Design the bracket that supports a bumper's apron when someone steps on its corner.

Measure forward from the robot's end wall and down from the apron's top.
- A vertical flange, 3 mm thick, lies on the wall and reaches 70 down.
- The apron is 3 mm thick and joins the flange in a bend of 3 mm inner radius.
- At the front a beam stands across, its rear face about 106 forward and reaching 28 down. It slants 6° to the wall.
- Screw heads 10.5 across sit on the flange 13 mm to each side of the bracket's middle plane.

All three neighbours are weldable 5052 aluminium. The worst load on one bracket is 960 N downward, 95 mm forward of the wall. It works outdoors, close to the road. We need 320 a year.

This is a short cantilever: 960 N at 95 mm asks for depth at the wall and little at the front. I cut a flat gusset by laser from 4 mm 5052, the same alloy as its neighbours, and weld it to flange, apron and beam.

It meets the flange over 64 mm, down to the flange's lower edge. The section modulus there is 4 × 64² / 6 = 2,730 mm³, so 960 N × 92 mm gives about 32 MPa, low enough for metal softened by welding. Toward the beam it tapers to 25 mm, ending level with the beam's lower edge.

The inner top corner is cut off by 3 × 3 mm, to clear the bend between flange and apron. The front edge is cut square. Against the slanting beam it touches at one side and leaves 0.4 mm at the other, which the weld fills. At 4 mm thick, it stays almost 6 mm from the screw heads.

The part in CadQuery (millimetres):

```python
"""Bumper rib."""

import math
import cadquery as cq

HULL_Z = 80
WALL_T = 3
BUMPER_TOP, BUMPER_X, BUMPER_KNEE, BUMPER_TAB = 150, 234, 120, 28
BUMPER_MID = 115
BUMPER_TIP = 103
RIB_X = 138
RIB_T = 4
BUMPER_FOOT = HULL_Z


WING = math.atan2(BUMPER_MID - BUMPER_TIP, BUMPER_X - BUMPER_KNEE)


def behind_wing(x, by):
    """Seen from above, with x across from the robot's middle and the wall at y = 0: the point so far behind the front face of the apron's slanted, folded edge, which the beam backs."""
    return x, (x - BUMPER_KNEE) * math.tan(WING) + by / math.cos(WING) - BUMPER_MID


def make_bumper_rib():
    """Welded to flange, apron and beam. The wall is x = 0 and the apron's top y = 0; forward is -x, and down is -y."""
    nose, foot = behind_wing(RIB_X + RIB_T / 2, WALL_T + RIB_T)[1], BUMPER_FOOT - BUMPER_TOP
    return (
        cq.Workplane("XY")
        .polyline([
            (-WALL_T, foot),
            (-WALL_T, -2 * WALL_T),
            (-2 * WALL_T, -WALL_T),
            (nose, -WALL_T),
            (nose, -BUMPER_TAB),
            (-4 * WALL_T, foot),
        ])
        .close()
        .extrude(RIB_T)
        .edges("|Z")
        .edges(cq.selectors.NearestToPointSelector((-4 * WALL_T, foot, RIB_T / 2)))
        .fillet(5)
    )


result = make_bumper_rib()
```
